Four of these hold a projector of up to 25 kg by the threaded inserts in its case, M4 to M6, one each. Each lies on a flat plate, clamped by an M5 screw 10 mm inside the plate's rim, and reaches out to an insert that is usually 60 mm from that screw; other projectors bring it nearer and in other directions. The bracket's foot stands on the middle of the plate, 36 mm wide and 44 mm long, with the screws 50 mm from its centre: 41 mm across its width and 28.7 mm along its length. Each arm's share is 61 N, downwards. Indoor use; 4,000 a year.

Position must be free in two directions, so the arm turns about its screw and slides along it. A 5.5 mm slot lets the screw sit 20 to 65 mm from the insert's hole, which is 6.6 mm to pass M6.

It is a flat strip of S235, 20 x 4 mm with round ends, laser cut, tumbled and powder coated, without a bend.

The weak section is at the plate's rim, where the slot leaves 14.5 mm of width. The load acts 50 mm further out: 61 x 50 = 3,050 N mm over 38.7 mm³ is 79 MPa, a third of the yield stress. In 3 mm sheet it would be 140 MPa.

The long slot has a price. When the insert is near, the tail reaches inwards past the screw and hits the bracket's foot: with the screw 20 mm from the hole, it would end 55 mm behind the screw, past the foot's centre. Swinging the arm aside would take its hole off the insert. The foot's nearest corner is 23.9 mm from the screw, and the round end takes 10 mm of that, so the slot may run on 13 mm behind the screw. The long arm therefore clears the foot in every direction only when the insert is 52 mm or more from the screw. For nearer ones there are three shorter arms, with slots for 20 to 33, 33 to 46 and 46 to 59 mm and the same round ends. At worst they pass the foot's corner by 0.9 mm. Their load acts at most 49 mm beyond the rim, so they are stressed no higher than the long arm. Each projector gets the four arms that suit its inserts, so the number stays 4,000 a year. The program builds each size by itself; its result is the long arm, which the usual projector takes.

The model, in FreeCAD:

```python
"""Arms, a long one and three shorter. Each reaches one of the projector's inserts, M4 to M6; the origin is that hole."""

import FreeCAD as App
import Part
from FreeCAD import Vector

PLATE = 4
CLEAR = {3: 3.4, 4: 4.5, 5: 5.5, 6: 6.6, 8: 9}  # clearance holes
ARM_W = 20
ARM_SLOT = (20, 65)


def make_slot(x1, x2, width):
    """A plate with round ends, centred on x1 and x2."""
    r = width / 2
    a, b = Vector(x1, -r, 0), Vector(x2, -r, 0)
    c, d = Vector(x2, r, 0), Vector(x1, r, 0)
    wire = Part.Wire([
        Part.LineSegment(a, b).toShape(),
        Part.Arc(b, Vector(x2 + r, 0, 0), c).toShape(),
        Part.LineSegment(c, d).toShape(),
        Part.Arc(d, Vector(x1 - r, 0, 0), a).toShape(),
    ])
    return Part.Face(wire).extrude(Vector(0, 0, PLATE))


def make_arm(near, far):
    body = make_slot(-far, 0, ARM_W)
    slot = make_slot(-far, -near, CLEAR[5])
    hole = Part.makeCylinder(CLEAR[6] / 2, PLATE)
    return body.cut(slot).cut(hole)


arm = make_arm(*ARM_SLOT)

result = arm
Part.show(result)
```
